- A spring latch keeps a battery pack in a mower, even upside down. This part receives the latch's pin in the pack's wall.
- The pack may go in either way round, so each of two opposite sides has one. 600 a year.
- The pin is 6 mm in diameter and reaches 4.5 mm in from the wall's outer face.
- The wall is 1.2 mm sheet steel, and nothing may stand out from it, as it slides past rubber guides.
- Battery cells stand 6 mm behind the wall's inner face.
- Load: 500 N across the pin, the pack's weight with jolts.
- No water may enter the pack here.

A plain hole in 1.2 mm sheet would let water in and bear on the pin with a thin edge. A closed cup solves both. Its 8 mm bore is 5 mm deep, which leaves 0.5 mm beyond the pin's end and 1 mm around it, so that the latch finds it easily. The 500 N press on 6 × 4.5 mm with about 19 MPa.

Depth is short: the cup goes 4.8 mm in behind the sheet, floor included, and stays 1.2 mm off the cells. The floor is therefore only 1 mm thick, which is enough, as the pin loads the side.

An 11 mm spigot fills the wall's hole and ends flush with its outside. The 13 mm body behind it stops against the sheet and can't be pulled through. S235 welds tight to the wall, and the cup is turned and parted from bar.

The part in build123d (millimetres):

```python
"""Latch cup."""

from build123d import *

PACK_T = 1.2
CUP_D, CUP_SPIGOT, CUP_BORE, CUP_L, CUP_DEPTH = 13, 11, 8, 6, 5


def outline(points, radius=0):
    """A polygon, with one corner radius, or with a radius as the third value of a point."""
    with BuildSketch(mode=Mode.PRIVATE) as shape:
        corners = [tuple(p)[:2] for p in points]
        turning = sum(a[0] * b[1] - a[1] * b[0] for a, b in zip(corners, corners[1:] + corners[:1]))
        Polygon(*corners[:: 1 if turning > 0 else -1], align=None)
        for p in points:
            if r := (p[2] if len(p) > 2 else radius):
                fillet(shape.vertices().sort_by_distance((p[0], p[1], 0))[0], r)
    return shape.sketch


def turned(points, mode=Mode.ADD):
    """Revolves a half section, given as (radius, z), about z."""
    revolve(Plane.XZ * outline(points), Axis.Z, mode=mode)


r, spigot, bore = CUP_D / 2, CUP_SPIGOT / 2, CUP_BORE / 2
with BuildPart() as cup:
    turned([(0, -CUP_L), (r, -CUP_L), (r, -PACK_T), (spigot, -PACK_T), (spigot, -0.3), (spigot - 0.3, 0), (bore, 0), (bore, -CUP_DEPTH), (0, -CUP_DEPTH)])

result = cup.part
```
